- Ten loose cables, up to 4 mm thick, pass through a robot's hollow elbow hub, beside a spinning pulley. This part keeps them apart.
- Datum: hub axis and inner end face; outward is positive, and 0° points at the motor.
- Hub: 60 mm bore, 24 mm long, outer face out to radius 40. On a 67.5 mm circle in that face are two M4 threads at 45° and 225°, and four screw heads, 5.5 mm across and 3 high, at 0°, 90°, 180° and 270°.
- Behind the hub the way in narrows to 59 mm.
- The pulley with its belt has radius 20. Its screw heads end at −1.5, and the belt's inner edge lies at −11. The belt runs off toward 0°.
- The cables lie between 100° and 260° and slide as the joint turns.
- It must come off without loosening the hub. 30 a year, no moulds.

A hood, a leg and a flange in one piece would draw from a two-part mould along the axis, but for two 0.5 mm overlaps beside the leg; 30 a year don't pay for a mould. Printed in PA12 powder it is one piece without one, and bare nylon is kind to sliding cables.

The hood has a radius of 22.5 mm and a 1.5 mm wall, so it clears the belt by 1 mm and leaves the cables 7 mm to the edge of the 59 mm opening, where the way is narrowest. It is open toward the motor, where the belt leaves, and reaches to −14, past the belt's edge. Its roof clears the pulley's screw heads by 1 mm.

The leg stands on the motor's side, within 45° of it, where no cable runs. At 58 mm across, it passes the 59 mm opening.

The 2 mm flange uses the two M4 threads and has 6.5 mm holes round the hub's screw heads, so the hub stays tight when the guard comes off. Its bevelled inner edge stands 1.5 mm inside the bore and keeps the cables off the hub's outer edge.

CAD program (FreeCAD, mm):

```python
"""Pulley guard. A hood over the elbow's input pulley, open toward the motor, along x; the cables pass outside it. It has its own screws, in the hub's jacking threads, and clears the heads of the hub's."""

import math
import FreeCAD as App
import Part
from FreeCAD import Vector

CLEAR = {2: 2.4, 2.5: 2.9, 3: 3.4, 4: 4.5, 5: 5.5, 6: 6.6, 8: 9, 12: 13.5}


def polar(r, angle):
    return r * math.cos(math.radians(angle)), r * math.sin(math.radians(angle))


def circle_of(d, count, start=0):
    return [polar(d / 2, start + 360 * k / count) for k in range(count)]


def holes(a, b, d, spots):
    return [Part.makeCylinder(d / 2, b - a, Vector(x, y, a)) for x, y in spots]


CAP_HEAD = {2: (3.8, 1.5), 2.5: (4.5, 2), 3: (5.5, 2.5), 4: (7, 3), 5: (8.5, 4), 6: (10, 5), 8: (13, 6), 12: (18, 10)}  # ISO 4762: head, key
HUB_CIRCLE, HUB_BORE, HUB_LENGTH = 67.5, 60, 24  # the hollow hub: its circle of screws, bore and length
HUB_JACKS = circle_of(HUB_CIRCLE, 2, 45)
GUARD_R, GUARD_WALL, GUARD_DEPTH, GUARD_ROOF, GUARD_FLANGE = 22.5, 1.5, 14, 1, 2


def hood(r, a, b):
    """A block from a to b in z, rounded at its two corners away from the motor."""
    box = Part.makeBox(40 + r, 2 * r, b - a, Vector(-r, -r, a))
    corners = [e for e in box.Edges
               if abs(e.CenterOfMass.x + r) < 0.01 and abs(abs(e.CenterOfMass.y) - r) < 0.01]
    return box.makeFillet(r - 0.5, corners)


reach, top = HUB_BORE / 2 - 1, HUB_LENGTH + GUARD_FLANGE

# the leg
leg = Part.Face(Part.makePolygon([Vector(0, 0, 0), Vector(*polar(60, -45), 0), Vector(*polar(60, 45), 0), Vector(0, 0, 0)]))
guard = leg.extrude(Vector(0, 0, top))
guard = guard.cut(Part.makeCylinder(reach - 2, top))

# the hood
guard = guard.fuse(hood(GUARD_R, -GUARD_DEPTH, GUARD_ROOF))
guard = guard.cut(hood(GUARD_R - GUARD_WALL, -GUARD_DEPTH, GUARD_ROOF - GUARD_WALL))
guard = guard.common(Part.makeCylinder(reach, top + GUARD_DEPTH, Vector(0, 0, -GUARD_DEPTH)))

# the flange, chamfered at its bore
flange = Part.makeCylinder(40, GUARD_FLANGE, Vector(0, 0, HUB_LENGTH))
flange = flange.cut(Part.makeCylinder(reach - 0.5, GUARD_FLANGE, Vector(0, 0, HUB_LENGTH)))
flange = flange.cut(Part.makeCone(reach - 0.5, reach + 1, 1, Vector(0, 0, top - 1)))
guard = guard.fuse(flange).removeSplitter()

guard = guard.cut(holes(HUB_LENGTH, top, CAP_HEAD[3][0] + 1, circle_of(HUB_CIRCLE, 4)))
guard = guard.cut(holes(HUB_LENGTH, top, CLEAR[4], HUB_JACKS))

result = guard.removeSplitter()
Part.show(result)
```
